This plate closes the underside of a robot's cast foot, which then stands flat on a steel frame. The foot has a recess 175 × 188 mm with 12 mm corner radii, 4.5 mm deep. Measure from one corner of it, first along the 175 side. The opening to be closed runs from 7 to 163 and from 14 to 174. Six M4 threads, 8 deep, are at 19, 87 and 155 along, in two rows at 7 and 181 across. A 1 mm rubber gasket lies under the plate and is pressed to 0.8. Nothing may reach the frame, or the foot will rock. The plate carries no load, but damp may collect beneath it. Number needed: 300 a year.

After the gasket, 3.7 mm of the recess is left. A 3 mm plate uses that and stays 0.7 mm clear of the frame. The thickness also suits flush screws: a 9 mm countersink for M4 goes 2.25 mm deep and still leaves a short straight hole.

Mild steel sheet is cheap and stiffer than aluminium of the same thickness. That helps the gasket most at the two ends, where the screws stand 174 mm apart. It is not enough there, though. To press solid rubber to 0.8 takes about 1 MPa, or 6 N per mm of the narrower end's 6 mm strip. Half the plate, taken as a beam 87 mm wide on two supports, would bow 1.7 mm under that, and the squeeze is only 0.2 mm. Alone, the gasket would lie almost loose in the middle of both ends, and damp could get in. So along these two ends it is bedded in neutral-cure silicone sealant, which doesn't attack zinc, with a 2 mm bead on each of its faces, and what squeezes out is wiped off, so that none reaches the frame. The plate stands up to 0.2 mm further out there, still 0.5 mm clear. A blade can't reach under the sunk plate. So to take it off later, its screws and the connector panel on the foot's front are removed, and it is pushed out from inside with a wooden bar, one end first. It goes back on a new gasket with fresh sealant. Zinc plating protects the steel from the damp. The outline is laser cut 0.5 mm inside the recess all round, 174 × 187 mm with 11.5 mm corners, so it drops in without fitting. The six holes are then drilled and countersunk from the side that faces the frame. There are no bends or ribs: the plate carries nothing but the gasket's push, and where that bows it, the sealant closes the joint.

CAD program (build123d, mm):

```python
"""Hatch. The recess corner that the brief measures from is at x = -189, y = -94, and x runs along the 175 side. z = 0 is the face toward the frame."""

import math
from typing import NamedTuple
from build123d import *

UPPER_ARM = 440
GASKET = 1
PITCH = {3: 0.5, 4: 0.7, 5: 0.8, 6: 1, 8: 1.25, 10: 1.5, 16: 1.5}
TAP_DRILL = {3: 2.5, 4: 3.3, 5: 4.2, 6: 5, 8: 6.8, 10: 8.5, 16: 14.5}
CLEARANCE = {3: 3.4, 4: 4.5, 5: 5.5, 6: 6.6, 8: 9, 10: 11, 12: 13.5}
X, Y, Z = Vector(1, 0, 0), Vector(0, 1, 0), Vector(0, 0, 1)


def polar(r, degrees, centre=(0, 0)):
    return centre[0] + r * math.cos(math.radians(degrees)), centre[1] + r * math.sin(math.radians(degrees))


def grid(half_u, half_v, centre=(0, 0)):
    return [(centre[0] + a * half_u, centre[1] + b * half_v) for a, b in ((1, 1), (-1, 1), (-1, -1), (1, -1))]


def oblong(u0, u1, v0, v1, r):
    """The corner circles of a rounded rectangle."""
    return [(u1 - r, v1 - r, r), (u0 + r, v1 - r, r), (u0 + r, v0 + r, r), (u1 - r, v0 + r, r)]


def arcs(circles, inset=0):
    """A taut line round circles (u, v, r), counter-clockwise; a negative r is a hollow. Gives each arc's centre, radius and angles."""
    ways = []
    for (u, v, r), (nu, nv, nr) in zip(circles, circles[1:] + circles[:1]):
        ways.append(math.degrees(math.atan2(nv - v, nu - u) - math.acos((r - nr) / math.hypot(nu - u, nv - v))))
    turns = [(b - a) % 360 if c[2] > 0 else -((a - b) % 360) for a, b, c in zip(ways[-1:] + ways, ways, circles)]
    return [((u, v), r - inset, a, a + turn) for (u, v, r), a, turn in zip(circles, ways[-1:] + ways, turns)]


def outline(circles, inset=0, plane=Plane.XY):
    """That line as a wire on a plane."""
    corners = [[plane.from_local_coords(polar(r, a + (b - a) * t, centre)) for t in (0, 0.5, 1)] for centre, r, a, b in arcs(circles, inset)]
    edges = []
    for corner, following in zip(corners, corners[1:] + corners[:1]):
        edges += [Edge.make_three_point_arc(*corner), Edge.make_line(corner[2], following[0])]
    return Wire(edges)


def on_rim(circles, inset, spots):
    """The points of an outline's inset line that lie nearest to the spots."""
    wire = outline(circles, inset)
    return [(round(p.X, 1), round(p.Y, 1)) for p in (wire.closest_points(Vertex(u, v, 0))[0] for u, v in spots)]


def turned(profile, at=(0, 0, 0), axis=Z, angle=360):
    """A profile of (radius, height) points revolved about an axis; a third number rounds that corner."""
    face = Face(Wire.make_polygon([(p[0], 0, p[1]) for p in profile]))
    for r, h, radius in (p for p in profile if len(p) > 2):
        face = face.fillet_2d(radius, [face.vertices().sort_by_distance((r, 0, h))[0]])
    return Solid.revolve(face, angle, Axis.Z).moved(frame(at, axis))


def frame(at, axis):
    """The place whose z lies along axis; its x stays in the XZ plane."""
    axis = Vector(axis)
    return Plane(at, x_dir=X if abs(axis.Y) > 0.5 else Y.cross(axis), z_dir=axis).location


def on(plane, spots):
    return [plane.from_local_coords(spot) for spot in spots]


class Holes(NamedTuple):
    """Like holes: their mouths, and the way that points out of the metal."""
    mouths: list
    out: Vector
    kind: str  # "tap", "drill" or "ream"
    d: float
    depth: float  # of the thread, or at full diameter
    through: bool = False
    sink: tuple = ()  # a counterbore (diameter, depth), or a countersink (diameter,)
    clear: float = 0  # how far the counterbore reaches above the mouth
    point: float = 140  # of the drill

    def drilled(self):
        """Diameter and depth of the drill."""
        if self.kind == "tap":
            return TAP_DRILL[self.d], self.depth + (0 if self.through else 3 * PITCH[self.d])
        return (round(self.d - 0.2, 1), self.depth + (0 if self.through else 1)) if self.kind == "ream" else (self.d, self.depth)

    def solids(self):
        d, depth = self.drilled()
        r, above = self.d / 2, self.clear + 0.5
        mouth = [(r, above)]
        if len(self.sink) == 2:
            mouth = [(self.sink[0] / 2, above), (self.sink[0] / 2, -self.sink[1]), (r, -self.sink[1])]
        elif self.sink:
            mouth = [(self.sink[0] / 2, above), (self.sink[0] / 2, 0), (r, r - self.sink[0] / 2)]
        step = [(r, -self.depth), (d / 2, -self.depth)] if depth > self.depth else []
        end = [(r, -depth - 0.2), (0, -depth - 0.2)] if self.through else [*step, (d / 2, -depth), (0, -depth - d / 2 / math.tan(math.radians(self.point / 2)))]
        tool = turned([(0, above), *mouth, *end])
        return [tool.moved(frame(mouth, self.out)) for mouth in self.mouths]

    def seats(self, grip=0):
        """Where the screws' heads bear, grip above the mouths."""
        return [frame(mouth + self.out * grip, self.out) for mouth in self.mouths]

    def threads(self):
        start = self.sink[1] if len(self.sink) == 2 else 0
        return [{"male": False, "d": self.d, "pitch": PITCH[self.d], "from": tuple(m - self.out * start), "to": tuple(m - self.out * self.depth)} for m in self.mouths if self.kind == "tap"]


def cut(*tools):
    """Takes solids, holes and bores out of the part being built."""
    add([solid for tool in tools for solid in tool.solids()], mode=Mode.SUBTRACT)


HATCH = oblong(-182, -26, -80, 80, 16)
HATCH_RECESS = oblong(-189, -14, -94, 94, 12)
PANEL, PANEL_T, PANEL_SCREWS = oblong(-85, 85, 5, 108, 4), 5, grid(77, 43, (0, 57))
PANEL_RIVETS = [(-38, 94), (10, 94)]  # blind holes for a rating plate
HATCH_SCREWS = [(x, y) for x in (-170, -102, -34) for y in (-87, 87)]
HUB_R = 80
LOOP_BAY = (44, -92, 64)
CHEEK_COVER = [(0, 0, HUB_R), (-10, -132, 24), LOOP_BAY]
CHEEK_SCREWS = on_rim(CHEEK_COVER, 4.5, [(-63, 39), (-68, -28), (-51, -87), (-24, -146), (58, -150), (103, -85), (76, 5), (25, 70)])
ELBOW = (0, UPPER_ARM)
PRONG_R = 65
PRONG_FOOT = (22, 282, 55)
ELBOW_COVER = [(*ELBOW, PRONG_R), (-104, 369, -60), PRONG_FOOT]
ELBOW_COVER_SCREWS = on_rim(ELBOW_COVER, 4.5, [(-54, 465), (-43, 386), (-30, 316), (-6, 242), (50, 242), (70, 316), (64, 386), (38, 487)])
FORE_HEIGHT = 53
BACK_COVER, BACK_WINDOW, BACK_SCREWS = oblong(-59, 59, -31, 74, 10), oblong(-26, 40, -25, 66, 10), grid(53, 44, (0, 21.5))
FORE_CREASE = 121
FORE_COVER_END = 225
TIP_R = 47


def fore_side(end, corner):
    crease = [(FORE_CREASE, way * (FORE_HEIGHT - 30), 30) for way in (1, -1)]
    return [(end - corner, FORE_HEIGHT - corner, corner), crease[0], (0, 0, TIP_R), crease[1], (end - corner, corner - FORE_HEIGHT, corner)]


FORE_COVER = fore_side(FORE_COVER_END - 0.5, 1)
FORE_COVER_SCREWS = on_rim(FORE_COVER, 3.7, [(-TIP_R, 0), *((x, way * TIP_R) for x in (27, 118, 209) for way in (1, -1))])
OUTLET_X = 177
OUTLET_T = 4
OUTLET, OUTLET_WINDOW, OUTLET_SCREWS = oblong(OUTLET_X - 28, OUTLET_X + 28, -21, 21, 5), oblong(OUTLET_X - 19, OUTLET_X + 18, -13, 13, 6), grid(23, 16, (OUTLET_X, 0))
COVER_RIM = 10
SOCKET_Z, SOCKET_CUTOUT, SOCKET_SCREWS = 55, (82, 35), (51.5, 16)  # heavy-duty connector, size 16B
USER_SOCKET_X, BLANKS = OUTLET_X - 10, grid(5.5, 7, (OUTLET_X + 8, 0))
FORE_COVER_RIM = 9


def flat(z, spots):
    return on(Plane.XY.offset(z), spots)


class Blank(NamedTuple):
    """A flat piece: its outline and windows as (circles, inset), and its round holes as (spots, diameter)."""
    thickness: float
    rim: tuple
    windows: tuple = ()
    holes: tuple = ()
    drilled: tuple = ()


def gasket(circles, window, spots, screw):
    return Blank(GASKET, (circles, 0.3), (window,), ((spots, CLEARANCE[screw]),))


HATCH_T, SOCKET_HOLES = 3, grid(*SOCKET_SCREWS, (0, SOCKET_Z))
HATCH_PLATE = [(u, v, r - 0.5) for u, v, r in HATCH_RECESS]
BLANKS_OF = {
    "panel": Blank(PANEL_T, (PANEL, 0), ((oblong(-SOCKET_CUTOUT[0] / 2, SOCKET_CUTOUT[0] / 2, SOCKET_Z - SOCKET_CUTOUT[1] / 2, SOCKET_Z + SOCKET_CUTOUT[1] / 2, 2), 0),),
                   ((PANEL_SCREWS, CLEARANCE[4]),), (Holes(flat(PANEL_T, SOCKET_HOLES), Z, "tap", 4, PANEL_T, True), Holes(flat(0, PANEL_RIVETS), -Z, "drill", 3, 2.5, point=118))),
    "hatch": Blank(HATCH_T, (HATCH_PLATE, 0), drilled=(Holes(flat(0, HATCH_SCREWS), -Z, "drill", CLEARANCE[4], HATCH_T, True, (9,)),)),
    "outlet plate": Blank(OUTLET_T, (OUTLET, 0), holes=((OUTLET_SCREWS, CLEARANCE[3]), ([(USER_SOCKET_X, 0)], 12.2)), drilled=(Holes(flat(OUTLET_T, BLANKS), Z, "tap", 4, OUTLET_T, True),)),
    "panel gasket": gasket(PANEL, (oblong(-69, 69, 21, 97, 10), 0), PANEL_SCREWS, 4),
    "hatch gasket": gasket(HATCH_PLATE, (HATCH, 0), HATCH_SCREWS, 4),
    "outlet gasket": gasket(OUTLET, (OUTLET_WINDOW, 0), OUTLET_SCREWS, 3),
    "cheek gasket": gasket(CHEEK_COVER, (CHEEK_COVER, COVER_RIM), CHEEK_SCREWS, 4),
    "elbow gasket": gasket(ELBOW_COVER, (ELBOW_COVER, COVER_RIM), ELBOW_COVER_SCREWS, 4),
    "back gasket": gasket(BACK_COVER, (BACK_WINDOW, 0), BACK_SCREWS, 4),
    "forearm gasket": gasket(FORE_COVER, (fore_side(FORE_COVER_END, 15), FORE_COVER_RIM - 1), FORE_COVER_SCREWS, 3),
}
blank = BLANKS_OF["hatch"]  # along its two ends in x, the gasket is bedded in neutral-cure silicone on both faces

with BuildPart() as piece:
    with BuildSketch():
        add(Face(outline(*blank.rim)))
        for window in blank.windows:
            add(Face(outline(*window)), mode=Mode.SUBTRACT)
        for spots, d in blank.holes:
            with Locations(*spots):
                Circle(d / 2, mode=Mode.SUBTRACT)
    extrude(amount=blank.thickness)
    if blank.drilled:
        cut(*blank.drilled)

result = piece.part
```
